Fine filter of a pool robot, lifted out from above to be emptied; holds up to 1 kg of wet leaves.

- Datum: centre plane, pump axis, floor of the tub; y forward, z up.
- Tub: sides x ±122, front wall y 203. Its floor rises from y 95 to a step at z 109, y 39.
- Rests: z 10 at x ±50, y 123 to 147; z 196 at x ±118, y 11.
- Inlet duct centred at y 168.5, top z 130. Its soft lip, 149.2 x 32.2 mm free, needs 0.4 mm squeeze all round at z 127.5.
- Inlet flap, 146 wide, on a 2 mm rod at y 179, z 137.
- Pump guide, 83 mm across, draws water from all round it.
- The lid seals above through a rubber lip on the canister's rim, at z 208. A coarser basket hangs inside.
- 40,000 a year.

The tub's shape gives the canister its own: narrow at the bottom, with a rear wall that slopes over the step. A round recess of about 63 mm radius leaves some 22 mm of water all round the pump guide, so the pump can draw from every side.

Four windows, in both sides, rear and front, hold polyester mesh. The PP walls are 2 mm thick and are moulded round the cloth's edges, so no frame or glue is needed. Bars across the windows carry the mesh. PP is tough, and dirt rinses off it.

A hood leads water from the duct up past the flap, so dirt stays in when the pump stops. Below it a skirt of 148.4 x 31.4 mm gives the duct's lip its 0.4 mm squeeze, and a flared edge finds the duct.

An upstand 6 mm high on the rim takes the seal, and a ledge at the front is the grip. Three slides form the side and front windows, the hood and the rod holes.

CAD program (CadQuery, mm):

```python
"""Canister. The origin lies 87 ahead of the pump axis and 34 under the tub's floor."""

import math
import cadquery as cq

THIN = 2
DRAFT = 0.6
FAR = 320  # beyond every piece
SLOT_Y = 81.5
CANISTER_RIM = [(120, 83, 9), (120, -90, 9), (56, -90, 9), (56, -31, 49)]
CANISTER_Z = (44, 232)
INLET_Z = 165
MESH_T = 0.2
CANISTER_SIDE = [(74, CANISTER_Z[0]), (114.5, CANISTER_Z[1])]
CANISTER_SLOPE = [(44, CANISTER_Z[0]), (-80, 188)]
CANISTER_FRONT = [(63, CANISTER_Z[0]), (65.5, INLET_Z)]
HOOD_X, HOOD_SKIRT, INLET_HINGE = 74, 8, (92, 171)
DUCT_SOCKET = (2 * HOOD_X + 0.4, 31.4)
WINDOWS = {"side": [(56, 56), (43.5, 56), (-71, 189), (-74, 218), (58, 218)], "rear": [(66, 35), (95, -72), (73, -72), (71, -50), (55, -27), (26, -12)],
           "front": [(87, 150), (67, 56)]}
ROD_HOLE = 1.98
PUMP_Y = -87


def slope(length, angle=DRAFT):
    """How far a drafted face leans over a length."""
    return abs(length) * math.tan(math.radians(angle))


def spot(axis, u, v, w):
    """The point (u, v) of a sketch that lies across an axis at w."""
    return cq.Vector(*{"x": (w, u, v), "y": (u, w, v), "z": (u, v, w)}[axis])


def rect(u0, u1, v0, v1, r=0):
    return [(u0, v0, r), (u1, v0, r), (u1, v1, r), (u0, v1, r)]


def about(centre, size, r=0):
    return rect(centre[0] - size[0] / 2, centre[0] + size[0] / 2, centre[1] - size[1] / 2, centre[1] + size[1] / 2, r)


def whole(half):
    """A symmetric outline from its right half."""
    return [*half, *((-u, *rest) for u, *rest in reversed(half))]


def corners(points):
    """Each corner of an outline with its radius and the directions in and out."""
    flat = [cq.Vector(p[0], p[1], 0) for p in points]
    for k, p in enumerate(flat):
        yield p, (*points[k], 0)[2], (p - flat[k - 1]).normalized(), (flat[(k + 1) % len(flat)] - p).normalized()


def grown(points, by):
    """An outline offset outward."""
    hand = math.copysign(1, sum(a[0] * b[1] - a[1] * b[0] for a, b in zip(points, [*points[1:], points[0]])))
    out = []
    for p, r, a, b in corners(points):
        q = p + cq.Vector(a.y + b.y, -a.x - b.x, 0) * (hand * by / (1 + a.dot(b)))
        out.append((q.x, q.y, r and max(r + by * math.copysign(1, hand * a.cross(b).z), 0.3)))
    return out


def corner_runs(points):
    """Each corner of an outline as its point, or as the start, middle and end of its arc."""
    runs = []
    for p, r, a, b in corners(points):
        half = a.getAngle(b) / 2
        runs.append([p - a * (r * math.tan(half)), p + (b - a).normalized() * (r * (1 / math.cos(half) - 1)), p + b * (r * math.tan(half))] if r else [p])
    return runs


def sketch(workplane, points):
    """A closed outline on a workplane from corners (u, v) or (u, v, radius)."""
    for k, run in enumerate(corner_runs(points)):
        start = (run[0].x, run[0].y)
        workplane = workplane.lineTo(*start) if k else workplane.moveTo(*start)
        if len(run) > 1:
            workplane = workplane.threePointArc((run[1].x, run[1].y), (run[2].x, run[2].y))
    return workplane.close()


def across(axis, at):
    """The workplane that lies across an axis."""
    return cq.Workplane({"x": "YZ", "y": "XZ", "z": "XY"}[axis], origin=spot(axis, 0, 0, at).toTuple())


def prism(axis, points, start, end, draft=0):
    """An outline extruded along an axis; with draft it narrows toward the end."""
    if not draft:
        return sketch(across(axis, start), points).extrude((start - end) if axis == "y" else (end - start))
    far_points = grown(points, -slope(end - start, draft))
    wires = [sketch(across(axis, start), points).val(), sketch(across(axis, end), far_points).val()]
    # The ends, the conical corners and the flat sides
    faces = [cq.Face.makeFromWires(wire) for wire in wires]
    faces += [face for face in cq.Solid.makeLoft(wires, True).Faces() if face.geomType() == "CONE"]
    near, far = corner_runs(points), corner_runs(far_points)
    for k in range(len(near)):
        quad = [(near[k - 1][-1], start), (near[k][0], start), (far[k][0], end), (far[k - 1][-1], end)]
        faces.append(cq.Face.makeFromWires(cq.Wire.makePolygon([spot(axis, p.x, p.y, w) for p, w in quad], close=True)))
    return cq.Workplane(obj=cq.Solid.makeSolid(cq.Shell.makeShell(faces)))


def box(x0, x1, y0, y1, z0, z1):
    return prism("z", rect(x0, x1, y0, y1), z0, z1)


def duct_socket(grow=0.0):
    """The inside of the skirt with which the canister slides over the duct."""
    return grown(about((0, SLOT_Y), DUCT_SOCKET, 2), grow)


def onward(line, z):
    """The point of a straight line of the canister at a height."""
    (a, low), (b, high) = line
    return a + (b - a) * (z - low) / (high - low), z


def basket(depth):
    """The canister's outer shape, or what lies a depth inside; the front steps out over the duct."""
    side = [*CANISTER_SLOPE[::-1], *CANISTER_FRONT, (77, INLET_Z), (78, 260), (-87, 260)]
    notch = whole([(63.5, PUMP_Y + 63.5, 61), (63.5, -130)])
    return (prism("x", grown(side, -depth), -FAR, FAR)
            .intersect(prism("y", grown(whole([onward(CANISTER_SIDE, 260), CANISTER_SIDE[0]]), -depth), -FAR, FAR))
            .cut(prism("z", grown(notch, depth), 90, 270, DRAFT)))


def mesh_plane(face):
    """The inner face of a wall; z points out of the canister."""
    (a, low), (b, high) = {"side": CANISTER_SIDE, "rear": CANISTER_SLOPE, "front": CANISTER_FRONT}[face]
    origin, up, along = (((a, 0, low), (b - a, 0, high - low), (0, 1, 0)) if face == "side"
                         else ((0, a, low), (0, b - a, high - low), (1 if face == "rear" else -1, 0, 0)))
    normal = cq.Vector(*along).cross(cq.Vector(*up)).normalized()
    return cq.Plane(cq.Vector(*origin) - normal * THIN, cq.Vector(*along), normal)


def window(face):
    """A wall's window and the axis along which it is drawn."""
    return {"side": "x", "rear": "z", "front": "y"}[face], WINDOWS[face] if face == "side" else whole(WINDOWS[face])


def mesh_outline(face):
    """A mesh panel in the flat: its window with a margin that is moulded in."""
    (axis, outline), plane = window(face), mesh_plane(face)
    way, points = spot(axis, 0, 0, 1), [spot(axis, u, v, 0) for u, v in outline]
    flat = [plane.toLocalCoords(p + way * ((plane.origin - p).dot(plane.zDir) / way.dot(plane.zDir))) for p in points]
    return [(round(u, 1), round(v, 1), 1) for u, v, _ in grown([(p.x, p.y) for p in flat], 2.5)]


def mesh(face):
    return sketch(cq.Workplane(mesh_plane(face)), mesh_outline(face)).extrude(MESH_T)


def window_bars(face):
    return {"side": [(-FAR, FAR, -6, 0, 0, FAR), (-FAR, FAR, -FAR, FAR, 178, 184)],
            "rear": [(-4, 4, -FAR, FAR, -FAR, FAR), (-FAR, FAR, -56, -50, -FAR, FAR)], "front": [(-4, 4, -FAR, FAR, 0, FAR)]}[face]


def window_cut(face):
    """What opens a wall's window outward, less the bars across it."""
    axis, outline = window(face)
    outside = cq.Workplane(mesh_plane(face)).workplane(offset=MESH_T / 2).rect(2 * FAR, 2 * FAR).extrude(FAR - MESH_T / 2)
    opening = prism(axis, outline, -FAR, FAR).intersect(outside)
    for bar in window_bars(face):
        opening = opening.cut(box(*bar))
    return opening


def hood_plan(depth=0.0):
    """The hood's sides, drafted both ways from its mouth."""
    return prism("z", grown(rect(-HOOD_X - THIN, HOOD_X + THIN, 0, 120), -depth), INLET_Z - 10, 231, DRAFT if depth else -DRAFT)


def inlet_hood(depth=0.0):
    side = [(68.4 - THIN, INLET_Z - 10), (97.2, INLET_Z - 10), (96.5, 208, 16), (68.4 - THIN, 224)]
    return prism("x", grown(side, -depth), -FAR, FAR).intersect(hood_plan(depth))


rim, top, skirt = whole(CANISTER_RIM), CANISTER_Z[1], INLET_Z - HOOD_SKIRT
canister = (
    basket(0).cut(box(-FAR, FAR, -FAR, FAR, top, FAR))
    .union(inlet_hood().cut(box(-FAR, FAR, -FAR, FAR, 0, INLET_Z)))
    .union(hood_plan().intersect(
        prism("z", rect(-FAR, FAR, CANISTER_FRONT[1][0] - 1, SLOT_Y + DUCT_SOCKET[1] / 2 + THIN), INLET_Z + THIN, skirt, DRAFT)))
    .union(prism("z", rim, top - THIN, top + 6, DRAFT).cut(prism("z", grown(rim, -THIN), top, top + 6, -DRAFT)))
    # The grip by which it is lifted out, and the skirt with the lead-in that finds the duct
    .union(prism("z", whole([(HOOD_X - 4, CANISTER_RIM[0][1] - 1), (HOOD_X - 6, 101, 6)]), top - THIN, top, DRAFT))
    .cut(basket(THIN))
    .cut(inlet_hood(THIN))
    .cut(prism("z", duct_socket(), skirt, INLET_Z, DRAFT))
    .cut(prism("z", duct_socket(1), skirt, skirt + 2.5, 25).cut(box(-FAR, FAR, 0, 68, 0, FAR)))
)
for face in WINDOWS:
    for tool in (window_cut(face), mesh(face)):
        canister = canister.cut(tool)
        if face == "side":
            canister = canister.cut(tool.mirror("YZ"))
canister = canister.cut(cq.Workplane("YZ", origin=(-80, *INLET_HINGE)).circle(ROD_HOLE / 2).extrude(160))

result = canister
```
